A side-looking LED sits at the edge of a circuit board, deep inside a narrow socket. Bring its light to the front, where it must be seen from straight ahead and from the side.

Taking the board's edge as zero, the front face of the housing is 19.7 mm ahead. Three walls on the way have bores of 2.5 mm in line with the LED: from 3.8 to 4.7, from 6.1 to 7.0 and from 18.8 to 19.7. Each bore is split lengthwise between tray and cover, so the part is laid in sideways. Between the first two walls the space is 4.6 mm across.

It carries no load but a finger's touch, which mustn't push it in or pull it out. Ambient is -40 to 55 °C, and 500,000 are needed a year.

A straight rod loses the least light, and the three bores are in line, so nothing has to bend. It is moulded in clear polycarbonate, 2.4 mm thick, which leaves 0.1 mm of play in the bores.

The rod is 22.3 mm long. It starts 0.4 mm from the board's edge and stands 3.0 mm out of the front. That end is rounded with a 1 mm radius, so that light also leaves sideways.

To hold it lengthwise, a collar 3.6 mm across and 1.2 thick sits between the first two walls, with 0.1 mm free on each side. It can't pass a 2.5 mm bore either way. The collar is also the place for the gate, since a gate mark on either end face would scatter the light.

The model, in CadQuery:

```python
"""Light guide.

X runs forward from the rod's inner end, which lies 0.4 mm ahead of the board's edge.
GUIDE_X and COLLAR_X count from the socket's rail seat, 46.8 mm behind that edge.
"""

import cadquery as cq

GUIDE_D = 2.4
GUIDE_X = 47.2
GUIDE_LONG = 22.3
COLLAR_D, COLLAR_X, COLLAR_T = 3.6, 51.6, 1.2
DOME_R = 1

# A rod with a collar and a domed end
result = (
    cq.Workplane("XY")
    .lineTo(0, GUIDE_D / 2)
    .lineTo(COLLAR_X - GUIDE_X, GUIDE_D / 2)
    .lineTo(COLLAR_X - GUIDE_X, COLLAR_D / 2)
    .lineTo(COLLAR_X - GUIDE_X + COLLAR_T, COLLAR_D / 2)
    .lineTo(COLLAR_X - GUIDE_X + COLLAR_T, GUIDE_D / 2)
    .lineTo(GUIDE_LONG - DOME_R, GUIDE_D / 2)
    .tangentArcPoint((DOME_R, -DOME_R))
    .lineTo(GUIDE_LONG, 0)
    .close()
    .revolve(360, (0, 0, 0), (1, 0, 0))
)
```
